The stator iron of a servo motor with a peak torque of 9.55 N m (3.18 N m rated) is a 60 mm stack of 120 equal sheets; this is the sheet. We need 960,000 a year.

- Rotor: ten poles, 40.2 mm across, up to 6,000 rpm, so the field alternates at 500 Hz.
- Housing: an aluminium bore of 74 JS7. It must hold the stack by its rim alone, up to 100 °C, where it outgrows iron by 0.06 mm.
- Winding: twelve coils, one to a tooth, 28 turns of 0.85 mm wire. A 1.9 mm needle lays them from the bore and needs a 2.3 mm lane. Paper 0.25 mm thick lines each slot and both lips of its mouth.
- End insulators locate by three 1.5 mm pegs on a 66.4 mm circle at 0, 120 and 240 degrees, each in line with a tooth.
- The assembly fixture must find the stack's angle, at 60 degrees.

Sixty millimetres in 120 sheets makes each 0.5 mm, a standard gauge of electrical steel that keeps eddy losses down at 500 Hz. Nearly a million a year calls for a progressive die.

The rim is 74.1 mm, so the housing starts with 0.1 mm of grip and keeps 0.04 at 100 °C. That works only if the diameter stays within 0.03 mm, so the die's blanking ring is carbide.

A 41 mm bore leaves 0.4 mm round the rotor. The slot mouths are 2.8 mm: the needle's lane and two papers. Teeth are 6 mm wide. The yoke behind them is 4 mm, more than half a tooth, since a tooth's flux splits both ways. The spare also pays for the 1.8 mm peg holes, which leave 2.95 mm of iron outside them.

Slot corners are R0.6, so that the paper lies in without tearing. A 2 mm notch in the rim gives the fixture its angle.

CAD program (CadQuery, mm):

```python
"""Stator lamination."""

import math
import cadquery as cq

EDGE = 0.3  # the rim notch's centre lies this far outside the seat
STATOR_D = 74  # seat JS7
SHRINK = 0.1  # interference of the stack; at 100 C the housing still grips it by 0.04
STATOR_BORE = 41
STATOR_SHEET = 0.5
RIM_NOTCH = (2, 60)  # width and angle; the shrinking fixture clocks the stack by it
TEETH = 12
TOOTH_W = 6
TIP_AT = 22  # back of a tooth's tip, from the axis
YOKE_BORE = 66
SLOT_R = 0.6
PAPER = 0.25
NEEDLE_LANE = 2.3  # stays free through each slot's mouth and between its two coils, for a winding needle of 1.9
SLOT_MOUTH = NEEDLE_LANE + 2 * PAPER
PEG = (1.5, 2, 1.8)  # diameter, length, its hole in the stack
PEG_CIRCLE = 66.4


def tan(angle):
    return math.tan(math.radians(angle))


def polar(radius, angle):
    return radius * math.cos(math.radians(angle)), radius * math.sin(math.radians(angle))


HALF_PITCH = 180 / TEETH
PEGS = [polar(PEG_CIRCLE / 2, a) for a in (0, 120, 240)]
NOTCH_AT = polar(STATOR_D / 2 + EDGE, RIM_NOTCH[1])


def slot():
    """The slot beside the tooth that lies along x; its mouth runs on into the bore."""
    tip, yoke, flank, inside = TIP_AT, YOKE_BORE / 2, TOOTH_W / 2, STATOR_BORE / 2 - 2
    lip = SLOT_MOUTH / 2 / math.cos(math.radians(HALF_PITCH))
    half = [(inside, inside * tan(HALF_PITCH) - lip), (tip, tip * tan(HALF_PITCH) - lip), (tip, flank), (math.sqrt(yoke**2 - flank**2), flank)]
    c, s = polar(1, 2 * HALF_PITCH)
    other = [(c * u + s * v, s * u - c * v) for u, v in half]
    room = (
        cq.Workplane("XY")
        .polyline([*other[::-1], *half])
        .threePointArc(polar(yoke, HALF_PITCH), other[-1])
        .close()
        .extrude(STATOR_SHEET)
    )
    corners = [
        room.edges("|Z").edges(cq.selectors.NearestToPointSelector((*corner, STATOR_SHEET / 2))).val()
        for corner in (*half[2:], *other[2:])
    ]
    return room.newObject(corners).fillet(SLOT_R)


lamination = (
    cq.Workplane("XY")
    .circle((STATOR_D + SHRINK) / 2)
    .circle(STATOR_BORE / 2)
    .extrude(STATOR_SHEET)
    .pushPoints([NOTCH_AT])
    .circle(RIM_NOTCH[0] / 2)
    .cutThruAll()
    .pushPoints(PEGS)
    .circle(PEG[2] / 2)
    .cutThruAll()
)
room = slot()
for i in range(TEETH):
    lamination = lamination.cut(room.rotate((0, 0, 0), (0, 0, 1), i * 360 / TEETH))

result = lamination
```
